The jaw cylinder of a grapple ends in a flat round base, and its pin runs in a separate tubular eye. The two need a solid connection.

From the pin's axis, the eye has an outside diameter of 55 mm and lies across the cylinder. The base's face is 40 mm away, square to the cylinder's axis, and 75 mm in diameter with a 1 mm chamfer. Both are weldable structural steel.

At the peak pressure of 300 bar the cylinder pushes through this piece with 94 kN and pulls back with 65 kN, thousands of times a year. It works inside the frame, in dust and damp. One per grapple, 120 a year.

Only 12.5 mm separates the eye from the base at the middle, so the connection is a short, thick block that fits round the eye. It is laser cut from 25 mm S355 plate: the same kind of steel as both neighbours, and still thin enough to cut with the saddle in one pass.

The saddle has a diameter of 55.2 mm and embraces the eye over about 114 degrees. The pull is therefore spread along a curved weld on each face instead of hanging on a line.

Against the base the block is 60 mm high. Its corners lie 32.5 mm from the cylinder's axis, which leaves 4 mm of flat face outside them for the weld. Towards the pin it tapers to 54 mm, so that it does not stand out past the eye.

Just behind the eye the section is 57 × 25 mm: 94 kN / 1425 mm² = 66 MPa. That is low, because the welds will govern fatigue.

CAD program (CadQuery, mm):

```python
"""Base lug."""

import cadquery as cq

WELD_PLAY = 0.2  # of a cut hole over what is welded into it; the beads are left off
BASE_FROM = 40
BASE_LUG_T = 25
BASE_LUG_FROM, BASE_LUG_NARROW, BASE_LUG_WIDE = 15, 27, 30
RAM_EYE_D = 55


ram_eye = cq.Workplane("XY").circle((RAM_EYE_D + WELD_PLAY) / 2).extrude(BASE_LUG_T)

lug = (
    cq.Workplane("XY")
    .polyline(
        [
            (BASE_LUG_FROM, -BASE_LUG_NARROW),
            (BASE_FROM, -BASE_LUG_WIDE),
            (BASE_FROM, BASE_LUG_WIDE),
            (BASE_LUG_FROM, BASE_LUG_NARROW),
        ]
    )
    .close()
    .extrude(BASE_LUG_T)
    .cut(ram_eye)
)

result = lug
```
